A pendant's hollow frame is made of two equal halves that meet at z = 0, one turned over onto the other. Design the half. Datum: frame centre, x across, y up.

- It holds a stone tablet 14 x 21.4 x 1.5 mm, corner radius 1.1, front edge rounded 0.8, with its back at z = 1.4. Cover the stone's edge by 0.3 to 0.5 mm.
- The stone rests on a seat frame inside: 13.2 x 20.6 mm within, 16 x 23.4 mm outside, reaching z = 1.4. The half must bear on it from above, to take the force of setting the other stone.
- A 1.6 mm tube along x is soldered through both sides.
- The frame turns about x between arms at x = ±9.4 and under a bar at y = 13.15. Keep 0.2 mm clear.
- Total height is at most 4 mm from z = 0.
- The border is ornamental and gold in colour.
- The pull is 12.5 N per half, from the tube.
- 40,000 a year.

Forty thousand equal halves justify a die, so this is struck from 0.3 mm brass C260, to be gold-plated, with one thickness throughout and no undercut until the lip is closed. The lip leaves the press upright, so the stone drops in from the front. It is then rolled over at an inside radius of 1.0 mm and covers 0.4 mm of the edge. Its wall stands 0.1 mm clear of the stone all round.

The border steps down in three reeds of 0.6 mm radius. Inside the middle one is a shoulder at z = 1.45, which overlaps the seat frame by 0.4 mm and bears on it through 0.05 mm of solder. Lobes at the corners and bands at the mid-sides complete the ornament. The bands reach x = 9.1 and y = 12.8, which leaves 0.3 and 0.35 mm to the arms and bar. Height is 3.1 mm.

Each side has half of a 1.7 mm hole, open to the rim, so the tube has 0.05 mm round it for solder.

The part in CadQuery (millimetres):

```python
"""Frame shell. Front and back are alike; the lip is drawn as closed over its stone."""

from math import cos, radians, sin
import cadquery as cq

SHEET = 0.3  # all struck shells
PLAY = 0.1  # on each side of a stone, and on the bush's diameter for its solder
WINDOW_W, WINDOW_H, WINDOW_R = 13.2, 20.6, 0.7
LIP, LIP_R = 0.4, 1.0  # overlap on the stone and inside radius
BORDER_IN, BORDER_R = 0.3, 2.0  # the reeds lie on an arc whose centre is inside the window
REED_R, REED_ANGLES = 0.6, (10, 35, 60)
BAND_R, BAND_RISE, BAND_ARC = 0.7, 0.2, 80  # at the middle of each side
COLLAR_R, COLLAR_RISE, COLLAR_Y = 0.5, 0.1, 0.8  # beside the bands at the pivots
LOBE_R, LOBE_ANGLES = 0.9, (12, 45, 78)  # at each corner
STONE_T = 1.5
LINER_H = 2.8
SEAT_Z = LINER_H / 2
TABLE_Z = SEAT_Z + STONE_T
BUSH_D = 1.7
ARM_X = 9.4  # the arms bear here on the bush's ends, and stand clear of the bands


def plan(out):
    """The window's outline, moved outward."""
    return cq.Sketch().rect(WINDOW_W + 2 * out, WINDOW_H + 2 * out).vertices().fillet(WINDOW_R + out)


def make_slab(out, height, edge):
    return cq.Workplane("XY").placeSketch(plan(out)).extrude(height).faces(">Z").edges().fillet(edge)


def make_frame_form(inset, top=TABLE_Z, edge=LIP_R):
    """A quarter of the frame shell's outside (inset 0) or inside (inset SHEET), as a solid."""
    x, y = WINDOW_W / 2 - BORDER_IN, WINDOW_H / 2 - BORDER_IN
    corner = (WINDOW_W / 2 - WINDOW_R, WINDOW_H / 2 - WINDOW_R, 0)
    bands = [
        (cq.Location((x, 0, 0)), BAND_R, BAND_RISE),
        (cq.Location((x, COLLAR_Y, 0)), COLLAR_R, COLLAR_RISE),
        (cq.Location((0, y, 0), (0, 0, 1), 90), BAND_R, BAND_RISE),
    ]
    bands += [
        (cq.Location(corner, (0, 0, 1), angle) * cq.Location((WINDOW_R - BORDER_IN, 0, 0)), LOBE_R, BAND_RISE)
        for angle in LOBE_ANGLES
    ]
    form = make_slab(LIP + PLAY + SHEET - inset, top + SHEET - inset, edge + SHEET - inset)
    for angle in map(radians, REED_ANGLES):
        reed = REED_R - inset
        form = form.union(make_slab(BORDER_R * cos(angle) - BORDER_IN + reed, BORDER_R * sin(angle) + reed, reed))
    for place, radius, rise in bands:
        form = form.union(
            cq.Workplane(cq.Plane(place))
            .moveTo(BORDER_R + REED_R + rise - radius, 0)
            .circle(radius - inset)
            .revolve(BAND_ARC, (0, 0, 0), (0, -1, 0))
        )
    return form.intersect(cq.Workplane("XY").box(WINDOW_H, WINDOW_H, WINDOW_H, centered=False))


window = cq.Workplane("XY").placeSketch(plan(0)).extrude(2 * TABLE_Z)
bush = cq.Workplane("XY").cylinder(2 * ARM_X, BUSH_D / 2).rotate((0, 0, 0), (0, 1, 0), 90)

shell = (
    make_frame_form(0)
    .cut(make_frame_form(SHEET))
    .cut(window)
    .cut(bush)
    .mirror("YZ", union=True)
    .mirror("XZ", union=True)
)

result = shell
```
